- The moving blade that stops cartons on a roller conveyor 490 mm wide.
- Datum: the plane through its two guide rods; x points to the arriving cartons.
- Guide rods: Ø20, upright, at y = ±190, their ends tapped M8, 3 mm above the roller tops when the gate is up.
- Two lifting rods at y = ±30 push and pull through rubber grommets, which need 10 mm holes.
- Stroke 50 mm. Raised, it stands 45 mm above the rollers; lowered, it must be below them.
- Room between the rollers: from x = −15 to x = 37, including a 10 mm rubber buffer on the striking face.
- Load: a carton's blow of 1 kN on the buffer.
- Needed: 100 a year.

A blade needs a foot to stand on its rods, so the gate is an angle: one strip of 4 mm S235, laser cut and folded once. It is 470 mm long, which leaves 10 mm to each side of the conveyor.

The foot is 33 mm wide, from x = −11 to 22. With the buffer the gate ends at 32, 5 mm short of the next roller. The blade is 42 mm high: up, its edge stands 45 mm over the rollers, and after the 50 mm stroke it lies 5 mm under them.

Between the guide rods the angle bends like a beam. A blow of 1 kN from a 200 mm carton makes about 100 MPa at the grommet holes, under half the yield. Holes of 9 mm take the guide rods' M8 screws, with room for their heads beside the bend.

The part in build123d (millimetres):

```python
"""Gate, drawn raised. The plane through the guide rods is x = 1668 here, and the roller tops lie at z = 623."""

import functools
import math
from collections import namedtuple
from types import SimpleNamespace as Sizes
from build123d import *

PIPE = 9.728  # R 1/8 and Rc 1/8, ISO 7-1: a taper thread, which seals on its flanks
GATE = Sizes(x=1668, length=470, foot=11, blade=22, depth=42, top=668, stroke=50, t=4, beam_z=512, beam=(60, 40, 3), end=(92, 58, 5), rods=60, bar=1.6)  # beam: a tube; end: its end plates; bar: air pressure
GATE_GUIDE = Sizes(y=190, rod=20, bush=(32, 100, 20), flange=(42, 8), screws=(4, 4, 43))
GATE_GROMMET = 10
PITCH = {3: 0.5, 4: 0.7, 5: 0.8, 6: 1, 8: 1.25, PIPE: 0.907, 10: 1.5, 12: 1, 16: 1.5, 18: 1, 19: 1, 20: 1.5, 22: 1, 25: 1.5, 32: 1.5}
CLEAR = {3: 3.4, 4: 4.5, 5: 5.5, 6: 6.6, 8: 9, 10: 11, 12: 13.5}
Bore = namedtuple("Bore", "place d depth tap sink ream well pitch", defaults=(0, 0, 0, 0, 0))  # place: z points out of the work; tap: length of the thread; well: depth of the cone's mouth


def frame(origin, z, x=None):
    return Location(Plane(origin=origin, z_dir=z, x_dir=x) if x else Plane(origin=origin, z_dir=z))


def clear(m, wall, places):
    return [Bore(p, CLEAR[m], wall) for p in places]


def section(*corners):
    """Half section for a revolve about z, from corners (radius, z); a third number chamfers the corner."""
    points = []
    for k, corner in enumerate(corners):
        here = Vector(corner[0], 0, corner[1])
        if len(corner) < 3:
            points.append(here)
            continue
        for other in (corners[k - 1], corners[(k + 1) % len(corners)]):
            points.append(here + (Vector(other[0], 0, other[1]) - here).normalized() * corner[2])
    return Face(Wire.make_polygon(points))


def outline(corners, plane=Plane.XY):
    """A flat shape from corners (x, y); a third number rounds the corner."""
    edges, ends = [], []
    for k, corner in enumerate(corners):
        here = Vector(*corner[:2])
        a, b = ((Vector(*o[:2]) - here).normalized() for o in (corners[k - 1], corners[(k + 1) % len(corners)]))
        r, half = corner[2] if len(corner) > 2 else 0, math.radians(a.get_angle(b)) / 2
        ends.append((here + a * (r / math.tan(half)), here + b * (r / math.tan(half))))
        if r:
            edges.append(Edge.make_three_point_arc(ends[-1][0], here + (a + b).normalized() * (r / math.sin(half) - r), ends[-1][1]))
    edges += [Edge.make_line(p[1], q[0]) for p, q in zip(ends, ends[1:] + ends[:1]) if (p[1] - q[0]).length > 1e-6]
    return Face(Wire(edges)).moved(Location(plane))


def bent(path, t, plane, r=None):
    """Section of folded sheet: path runs along one face, the metal lies to its left; r is the inside radius."""
    r, points = r or t, [Vector(*p) for p in path]
    ways = [(b - a).normalized() for a, b in zip(points, points[1:])]
    lefts = [Vector(-w.Y, w.X) for w in ways]
    near, far = [path[0]], [tuple(points[0] + lefts[0] * t)[:2]]
    for k, here in enumerate(points[1:-1]):
        turns_left = ways[k].cross(ways[k + 1]).Z > 0
        inner = here + (lefts[k] + lefts[k + 1]) * (t / (1 + lefts[k].dot(lefts[k + 1])))
        near.append((here.X, here.Y, r + t if turns_left else r))
        far.append((inner.X, inner.Y, r if turns_left else r + t))
    return outline([*near, path[-1], tuple(points[-1] + lefts[-1] * t)[:2], *far[::-1]], plane)


def tap_drill(thread, pitch=0):
    return round(thread - (pitch or PITCH[thread]) + 0.001, 1)


@functools.cache
def hole_shape(d, depth, tap, sink, well):
    """Threads stand at the major diameter; a blind one has its core hole below it."""
    mouth = [(sink / 2 + 0.5, 0.5), (d / 2, (d - sink) / 2)] if sink else [(d / 2, 0.5)]
    if well:
        mouth = [(sink / 2, 0.5), (sink / 2, -well), (d / 2, (d - sink) / 2 - well)]
    core = tap_drill(d) / 2 if 0 < tap < depth else 0
    foot = [(d / 2, -tap), (core, -tap), (core, -depth), (0, -depth - 0.6 * core)] if core else [(d / 2, -depth), (0, -depth)]
    return Solid.revolve(section((0, 0.5), *mouth, *foot), 360, Axis.Z)


def drill(holes):
    add([hole_shape(h.d, h.depth, h.tap, h.sink, h.well).moved(h.place) for h in holes], mode=Mode.SUBTRACT)


def looking(way, *points):
    return [frame(p, way) for p in points]


def rod_places(z):
    return looking((0, 0, 1), *((GATE.x, s * GATE.rods / 2, z) for s in (-1, 1)))


def guide_places(z):
    return [Pos(GATE.x, s * GATE_GUIDE.y, z) for s in (-1, 1)]


GATE_LOW = GATE.top - GATE.depth

a, b = GATE.x - GATE.foot, GATE.x + GATE.blade
with BuildPart() as gate:
    extrude(bent([(a, GATE_LOW), (b, GATE_LOW), (b, GATE.top)], GATE.t, Plane.XZ), GATE.length / 2, both=True)
    drill([Bore(p, GATE_GROMMET, GATE.t) for p in rod_places(GATE_LOW + GATE.t)] + clear(8, GATE.t, guide_places(GATE_LOW + GATE.t)))

result = gate.part
```
